Side plate for a switch chassis, 500 a year, indoors. Datum: shaft axis; x to the line end, z to the cover, depth inward from the plate.

- Enclosure wall: M8 screws at (-450, -60), (-450, 39), (-185, -60), (-185, 39), (65, -80), (103, 102). Floor: z -103.5.
- Shaft: 49.7 mm. Crossbar: 25 square, radius 64, stopped at 28° and 62° from x.
- Three contact bases: seats at z -69.5, M8 bolts at x -404, -121, 137, each ±14, depth 57.5. The plate enters 2 mm inward, then is drawn out.
- Posts, 11.8 mm: (-175, 0), (-43.6, -85.5), (-265, 58), (-265, 18). Stop, 20 mm: (87.7, -39).
- Interlock slide, 72 x 3, tail 9: depth 20, guided at z 99 and -79.
- M6 studs: (0, 45), (0, 80). M4 shield screw: (169, 91), depth 21.5. Latch spring seat: (-310, 99).

Loads: 500 N on the first post at depth 29.5; handle, 300 N x 128 mm = 38 Nm, against the stop at OFF and the second post at ON, both at radius 96 and depth 55.

The posts, stops and guides have to keep their places relative to the shaft, so one plate carries them. It is 4 mm S355, laser cut, with seven tabs bent inward between round reliefs: three ledges for the bases, two slide guides, a spring seat and a shield shelf. Cutting all holes in one blank keeps them in register.

The spring twists the plate with 500 N x 29.5 mm = 15 Nm, and the handle can press the stop or the second post with 38 / 0.096 = 400 N, which at a depth of 55 mm twists it with 22 Nm. Posts and stop therefore pass through the plate and are welded in.

The shaft turns in a 50 mm bore. The crossbar swings in a curved slot with 1.5 mm of radial clearance, and the slot's flat ends are its stops, so no extra parts are needed.

Ledge slots are 9 x 12 mm, which lets the plate move out by 2 mm before the base bolts are tightened. Two feet stand on the enclosure's floor meanwhile. The 10.5 mm wall holes locate M8 weld nuts.

The part in build123d (millimetres):

```python
"""Mechanism plate. The shaft's axis is at (226, 147), and y is the brief's z. The inner face is at z = 0, and depth runs to -z."""

from math import asin, cos, degrees, hypot, radians, sin
from build123d import *

WIDTH = 590
SHEET = 1.5
INSIDE = WIDTH / 2 - SHEET
SADDLE_Z = 42
FLOOR = SADDLE_Z + SHEET
WALL_SCREWS = [(-224, 87), (-224, 186), (41, 87), (41, 186), (291, 67), (329, 249)]
FILLER_STUDS = [(0, 45), (0, 80)]
AXIS_X, AXIS_Z, SWING = 226, 147, 70
HUB_D = 50
PLAY = 0.3
LATCH_X = -39
LATCH_Z = 205
LATCH_STOP = 40
LATCH_ARM = 45
BLADE_SWING = 34
FRAME_T = 4
PIN = 12
FRAME_Y = INSIDE - FRAME_T
BAR = 25
BAR_CORNER = 1.5
BAR_R = 64
BAR_ANGLE = 28
BAR_SLACK = 1.5
ANCHOR_R = 175
LOCK_R, LOCK_ANGLE, HORN_W = 96, 243, 18
SLIDE_Y = -269.5
SLIDE_W = 72
SLIDE_SEAT = 68
SHELF_Z = 246
COLLAR = 20
DECK_Z = 105
BASE_H = 26
LINER_T = 1.5
LEDGE_Z, LEDGE_Y, BOLT_XS = DECK_Z - BASE_H - LINER_T, 232, (-14, 14)
FUSE_L = 340
FUSE_BLADE_L = 57
JAW_X, HINGE_PAD_X = AXIS_X + 137, 105
LOAD_X = HINGE_PAD_X - FUSE_L + FUSE_BLADE_L
BASE_XS = (LOAD_X, HINGE_PAD_X, JAW_X)
SHIELD_Z = 238
SHIELD_SCREW = (395, 268)
UPRIGHT = Rot(90, 0, 0)
UP = (Align.CENTER, Align.CENTER, Align.MIN)
DOWN = (Align.CENTER, Align.CENTER, Align.MAX)
FROM_EDGE = (Align.CENTER, Align.MIN)
CUT = Mode.SUBTRACT


def polar(r, angle):
    return r * cos(radians(angle)), r * sin(radians(angle))


def moved(points, by):
    return [(x + by[0], y + by[1]) for x, y in points]


ANCHOR, LOCK_AT = (-ANCHOR_R, 0), polar(LOCK_R, LOCK_ANGLE)
HORN_ANGLE = LOCK_ANGLE + degrees(asin((HORN_W + COLLAR + PLAY) / 2 / LOCK_R)) + SWING / 2
STOP_AT = polar(LOCK_R, HORN_ANGLE + SWING / 2 + degrees(asin((HORN_W + COLLAR + PLAY) / 2 / LOCK_R)))


def outline(*corners, mode=Mode.ADD):
    """A closed outline; a third number rounds that corner."""
    with BuildSketch() as shape:
        Polygon(*[corner[:2] for corner in corners], align=None)
        for x, y, *radius in corners:
            if radius:
                fillet(shape.vertices().sort_by_distance((x, y, 0))[0], radius[0])
    add(shape.sketch, mode=mode)


def holes(d, points):
    with Locations(*points):
        Circle(d / 2, mode=CUT)


def bar_slot(start, end, spare):
    """The crossbar swings clear in it, and meets its flat ends."""
    inner, outer = BAR_R - BAR / 2 - BAR_SLACK, hypot(BAR_R + BAR / 2, BAR / 2) + BAR_SLACK
    with BuildSketch() as shape:
        with BuildLine():
            arcs = []
            for r in (inner, outer):
                beyond = degrees(asin((BAR / 2 + spare) / r))
                arcs.append(ThreePointArc(polar(r, start - beyond), polar(r, (start + end) / 2), polar(r, end + beyond)))
            for at in (0, 1):
                Line(arcs[0] @ at, arcs[1] @ at)
        make_face()
        fillet(shape.vertices(), BAR_CORNER)
    add(shape.sketch, mode=CUT)


def edge(x, y, heading):
    """A place on the edge of a flat sheet; its y points off the sheet."""
    return Location((x, y, 0), heading - 90)


def fold(place, width, t, r, angle=90):
    """Bends the sheet at an edge, and gives the place where the leg begins."""
    centre = t + r if angle > 0 else -r
    with BuildSketch(place * Pos(0, 0, t / 2) * UPRIGHT) as section:
        Rectangle(width, t)
    revolve(section.sketch, Axis((0, 0, centre), (angle, 0, 0)).located(place), abs(angle))
    return place * Pos(0, 0, centre) * Rot(angle, 0, 0) * Pos(0, 0, -centre)


def leg(place, width, length, t, corner=0, hole=0):
    """A flat leg beyond a bend, with round corners and an eye if asked; gives the place of its far edge."""
    with BuildSketch(place) as face:
        Rectangle(width, length, align=FROM_EDGE)
        if corner:
            fillet(face.vertices().group_by(Axis.Y)[-1], corner)
        if hole:
            holes(hole, [(0, length - width / 2)])
    extrude(face.sketch, t)
    return place * Pos(0, length, 0)


def tab(place, width, t, r, angle=90):
    """A bend inside a sheet's outline, between two reliefs."""
    with BuildSketch(place) as room:
        with Locations((-width / 2 - t / 2, -t), (width / 2 + t / 2, -t)):
            Circle(t / 2)
            Rectangle(t, t, align=FROM_EDGE)
        Rectangle(width + 2 * t, 20 * t, align=FROM_EDGE)
    extrude(room.sketch, t, mode=CUT)
    return fold(place, width, t, r, angle)


def drill(d, points, top, depth):
    with Locations(*[(x, y, top) for x, y in points]):
        Cylinder(d / 2, depth, align=DOWN, mode=CUT)


def side_plate(angle):
    """The outline, wall holes, crossbar slot, ledges and shield shelf. The ends of the curved slot stop the crossbar; the tabs fold inward.
    The ledges are slotted: the plate goes in 2 inward and stands on its feet, the wall screws draw it out, and then the ledge bolts are tightened."""
    with BuildSketch() as face:
        outline((-245, 70, 6), (-130, 70), (-120, FLOOR, 6), (-90, FLOOR, 6), (-80, 70), (150, 70), (160, FLOOR, 6), (305, FLOOR, 6), (315, 70),
                (435, 70, 6), (435, SHIELD_Z, 6), (350, SHIELD_Z), (345, 262, 6),
                (310, 262, 6), (300, SHELF_Z), (-120, SHELF_Z, 6), (-120, 125, 15), (-165, 125, 15), (-165, 202, 6), (-245, 202, 6))
        holes(10.5, WALL_SCREWS)
        with Locations((AXIS_X, AXIS_Z)):
            bar_slot(BAR_ANGLE, BAR_ANGLE + BLADE_SWING, 0.1)
    extrude(face.sketch, FRAME_T)
    for x in BASE_XS:
        ledge = tab(edge(x, LEDGE_Z + FRAME_T, 270), 52, FRAME_T, FRAME_T, angle)
        leg(ledge, 52, FRAME_Y - FRAME_T - LEDGE_Y + 13, FRAME_T, corner=4)
        with BuildSketch(ledge) as slots:
            with Locations(*[(bolt, FRAME_Y - FRAME_T - LEDGE_Y - 0.5) for bolt in BOLT_XS]):
                SlotCenterToCenter(3, 9, rotation=90)
        extrude(slots.sketch, FRAME_T, mode=CUT)
    shelf = tab(edge(SHIELD_SCREW[0], SHIELD_Z - 2 * FRAME_T, 90), 40, FRAME_T, FRAME_T, angle)
    leg(shelf, 40, FRAME_Y - FRAME_T - SHIELD_SCREW[1] + 20, FRAME_T, corner=4, hole=4)


axis, root = (AXIS_X, AXIS_Z), FRAME_Y - FRAME_T
with BuildPart() as plate:
    side_plate(-90)
    drill(HUB_D, [axis], FRAME_T, FRAME_T)
    drill(PIN, moved([ANCHOR, LOCK_AT], axis) + [(LATCH_X, LATCH_Z), (LATCH_X, LATCH_Z - LATCH_STOP)], FRAME_T, FRAME_T)
    drill(COLLAR + 0.2, moved([STOP_AT], axis), FRAME_T, FRAME_T)
    drill(8.5, moved(FILLER_STUDS, axis), FRAME_T, FRAME_T)
    leg(tab(edge(LATCH_X - LATCH_ARM, SHELF_Z - FRAME_T, 90), 26, FRAME_T, FRAME_T, -90), 26, 20, FRAME_T, corner=4)
    for z, heading, width, guide in ((SHELF_Z - FRAME_T, 90, SLIDE_W + 16, SLIDE_W), (SLIDE_SEAT + FRAME_T, 270, 26, 9)):  # guides of the interlock slide
        place = tab(edge(AXIS_X, z, heading), width, FRAME_T, FRAME_T, -90)
        leg(place, width, root + SLIDE_Y + 9, FRAME_T, corner=4)
        with Locations(place * Pos(0, root + SLIDE_Y, 0)):
            Box(guide + 0.6, FRAME_T, FRAME_T, align=UP, mode=CUT)

result = plate.part
```
